- Front end of a battery cartridge that slides into a rover and plugs itself in blind. It closes the cartridge and holds the plug.
- Datum: the plug's mating plane and centre line, measured back toward the battery.
- Cartridge case: mouth at 19.7 mm. It is D-shaped, flat below and round above, 24.7 × 27.5 mm outside and 22.7 × 25.5 mm inside.
- Battery: front face at 22.7 mm, inside the case. A foam pad at its far end, squeezed from 2 to 1.4 mm, presses it forward against this part.
- Plug: keyed outline, 20.9 mm high × 10.3 mm wide; its grip runs from the datum to 12 mm. Two 4.5 mm leads follow it.
- Rover's guide: from 1 to 14 mm, 15.5 mm wide, its roof 13 mm above the centre line and the floor 13.75 mm below. A wall at 1 mm lets only the plug through.
- Load: the plug's full push and pull, at every battery change.
- 300 a year; dry, some dust.

The nose must enter a guide with little play and carry the plug's force into the case. At 300 a year, sintered PA12 gives its changing section without a mould.

The front is 15 × 25.5 mm, which leaves 0.25 mm at each side and under the roof. A 1.2 mm chamfer helps it find the guide. It is 18.7 mm long and ends at the wall, so the plug's last millimetre reaches through to the mating plane.

A keyed passage of 21.1 × 10.5 mm runs right through. It leaves 0.1 mm round the plug for potting, about 2.2 mm of wall, and a way for the leads.

At the back, a 3 mm collar starts at the case's outline and tapers by 20 degrees. Behind it, a 3 mm spigot enters the case with a 0.1 mm gap for glue. It ends at the battery's face and holds the battery against its pad, so it can't be made longer.

The model, in OpenSCAD:

```openscad
// Battery nose. From the case's mouth along +Z; the pack's plug is potted in it.

$fn = 96;
eps = 0.01;

CHANNEL_L = 457.2;
XT90 = [20.9, 10.3, 20, 10.9, 12];
GLUE_GAP = 0.1;
PRINT_WALL = 1;
PRINT_PLAY = 0.25;
BATTERY_W = 22.2;
BATTERY_H = 25;
BATTERY_L = 216;
PAD_ROOM = 1.4;
TAIL_T = 2.5;
NOSE_W = 15;
NOSE_H = 25.5;
NOSE_CORNER = 2;
NOSE_EDGE = 1.2;
NOSE_TAPER_L = 3;
SPIGOT_L = 3;
PACK_L = TAIL_T + PAD_ROOM + BATTERY_L + SPIGOT_L;
PACK_Y = CHANNEL_L / 2 - PACK_L;
MATE_Y = -14;

// The battery's section, flat below and round above, about its middle.
module d_prism(h, grow = 0, taper = 0) {
    shrink = h * tan(taper);
    hull() {
        translate([0, (BATTERY_H - BATTERY_W) / 2, 0])
            cylinder(h = h, r1 = BATTERY_W / 2 + grow, r2 = BATTERY_W / 2 + grow - shrink);
        for (side = [-1, 1])
            translate([side * (BATTERY_W / 2 - 1), 1 - BATTERY_H / 2, 0])
                cylinder(h = h, r1 = 1 + grow, r2 = 1 + grow - shrink);
    }
}

module keyed_outline(length, width) {
    cut = width / 4;
    polygon([
        [-length / 2 + cut, -width / 2],
        [length / 2, -width / 2],
        [length / 2, width / 2],
        [-length / 2 + cut, width / 2],
        [-length / 2, width / 2 - cut],
        [-length / 2, -width / 2 + cut]
    ]);
}

module tip(h) {
    hull()
        for (x = [-1, 1], y = [-1, 1])
            translate([x * (NOSE_W / 2 - NOSE_CORNER), y * (NOSE_H / 2 - NOSE_CORNER), 0]) {
                cylinder(h = h - NOSE_EDGE, r = NOSE_CORNER);
                translate([0, 0, h - NOSE_EDGE])
                    cylinder(h = NOSE_EDGE, r1 = NOSE_CORNER, r2 = NOSE_CORNER - NOSE_EDGE);
            }
}

difference() {
    union() {
        tip(PACK_Y - MATE_Y - PRINT_WALL);
        d_prism(NOSE_TAPER_L, PRINT_PLAY + PRINT_WALL, taper = 20);
        translate([0, 0, -SPIGOT_L])
            d_prism(SPIGOT_L + eps, PRINT_PLAY - GLUE_GAP);
    }
    rotate([0, 0, -90])
        linear_extrude(height = 2 * PACK_L, center = true)
            keyed_outline(XT90[0] + 2 * GLUE_GAP, XT90[1] + 2 * GLUE_GAP);
}
```
